This layer gives a shaker's control panel its markings and windows. It lies on a light grey plastic face, under a clear film of the same outline. The face is 195 mm wide. From the row of keys (y = 0) and the middle (x = 0) it reaches up to y = 23.5 mm; its front edge bows from y = -23 at the sides to -45.5 in the middle. Behind it lie three display digits, together 31.4 x 13 mm, with segments that span 28.4 x 11 mm, at x = -70.5; four key plungers at x = -40.5, -25.5, -10.5 and 4.5, in 14 mm holes, with 0.3 mm of travel; and lamps at (-43.5, 8.5), (-28.5, 8.5) and (-28.5, -8.5). A 6 mm shaft at x = 54 carries a 30 mm knob that turns 270 degrees and needs a scale. 1,500 are used a year.

Because a clear film covers everything, this layer can have open cuts: the light face below shows through the scale's lines, and no ink is needed. I laser-cut it from dark PET, 0.075 mm thick, thin enough to bend with the keys.

Two arc slits on a 13 mm circle mark each key. They lie inside the 14 mm hole, so the disc between them moves freely and stays attached by two narrow bridges at its sides. The scale is a 270 degree arc of 17 mm radius with ten ticks, just outside the 15 mm radius of the knob. All lines are 0.5 mm wide, more than the laser's own cut.

A 31 x 14 mm window shows the digits, and 2 mm holes show the lamps. The shaft passes through a 6.8 mm hole. The outline is 192 mm wide and stops 1 mm short of the face's top edge; in front it follows the bow.

The part in CadQuery (millimetres):

```python
"""Panel foil. The dark ply under the film, with windows and ticks. Slits inside the console's holes free the keys."""

import math

import cadquery as cq

FOIL_W = 192
FOIL_TOP = 22.5
FOIL_SIDE = -23
FOIL_LOW = -45.5
FOIL_T = 0.075
LINE_W = 0.5
DISPLAY = (-70.5, 0)
KEYS = [(-40.5 + 15 * k, 0) for k in range(4)]
KEY_D = 13
LAMPS = [(-43.5, 8.5), (-28.5, 8.5), (-28.5, -8.5)]
DIAL = (54, 0)
DIAL_R = 17
DIAL_START = 180
DIAL_SWEEP = 270
DIAL_TICKS = 10
TICK_L = 2


def foil_blank():
    half = FOIL_W / 2
    return (
        cq.Workplane("XY")
        .moveTo(half, FOIL_SIDE)
        .lineTo(half, FOIL_TOP)
        .lineTo(-half, FOIL_TOP)
        .lineTo(-half, FOIL_SIDE)
        .threePointArc((0, FOIL_LOW), (half, FOIL_SIDE))
        .close()
        .pushPoints([DIAL])
        .circle(3.4)
    )


def polar(angle, radius, side=0):
    """The point at a radius along a ray, moved sideways (counter-clockwise) off the ray."""
    a = math.radians(angle)
    return (
        radius * math.cos(a) - side * math.sin(a),
        radius * math.sin(a) + side * math.cos(a),
    )


def key_rim():
    r, w = KEY_D / 2, LINE_W / 2
    slit = (
        cq.Workplane("XY")
        .moveTo(*polar(10, r + w))
        .threePointArc(polar(90, r + w), polar(170, r + w))
        .threePointArc(polar(170, r, w), polar(170, r - w))
        .threePointArc(polar(90, r - w), polar(10, r - w))
        .threePointArc(polar(10, r, -w), polar(10, r + w))
        .close()
        .extrude(FOIL_T)
    )
    return slit.union(slit.rotate((0, 0, 0), (0, 0, 1), 180))


def dial_scale():
    """The dial's arc and its ticks, as one outline."""
    w = LINE_W / 2
    d = w / math.sqrt(2)
    root = math.sqrt((DIAL_R + w) ** 2 - w**2)
    tip = DIAL_R + TICK_L
    first = DIAL_START - DIAL_SWEEP
    step = DIAL_SWEEP / (DIAL_TICKS - 1)

    scale = (
        cq.Workplane("XY")
        .moveTo(*polar(first, DIAL_R - w))
        .threePointArc(polar(first, DIAL_R - d, -d), polar(first, DIAL_R, -w))
    )
    for k in range(DIAL_TICKS):
        angle = first + k * step
        if k > 0:
            scale = scale.threePointArc(polar(angle - step / 2, DIAL_R + w), polar(angle, root, -w))
        foot = root if k < DIAL_TICKS - 1 else DIAL_R
        scale = (
            scale.lineTo(*polar(angle, tip, -w))
            .threePointArc(polar(angle, tip + w), polar(angle, tip, w))
            .lineTo(*polar(angle, foot, w))
        )
    return (
        scale.threePointArc(polar(DIAL_START, DIAL_R - d, d), polar(DIAL_START, DIAL_R - w))
        .threePointArc(polar(DIAL_START - DIAL_SWEEP / 2, DIAL_R - w), polar(first, DIAL_R - w))
        .close()
        .extrude(FOIL_T)
    )


foil = (
    foil_blank()
    .pushPoints([DISPLAY])
    .rect(31, 14)
    .pushPoints(LAMPS)
    .circle(1)
    .extrude(FOIL_T)
)

rim = key_rim()
for x, y in KEYS:
    foil = foil.cut(rim.translate((x, y, 0)))

foil = foil.cut(dial_scale().translate((DIAL[0], DIAL[1], 0)))

result = foil
```
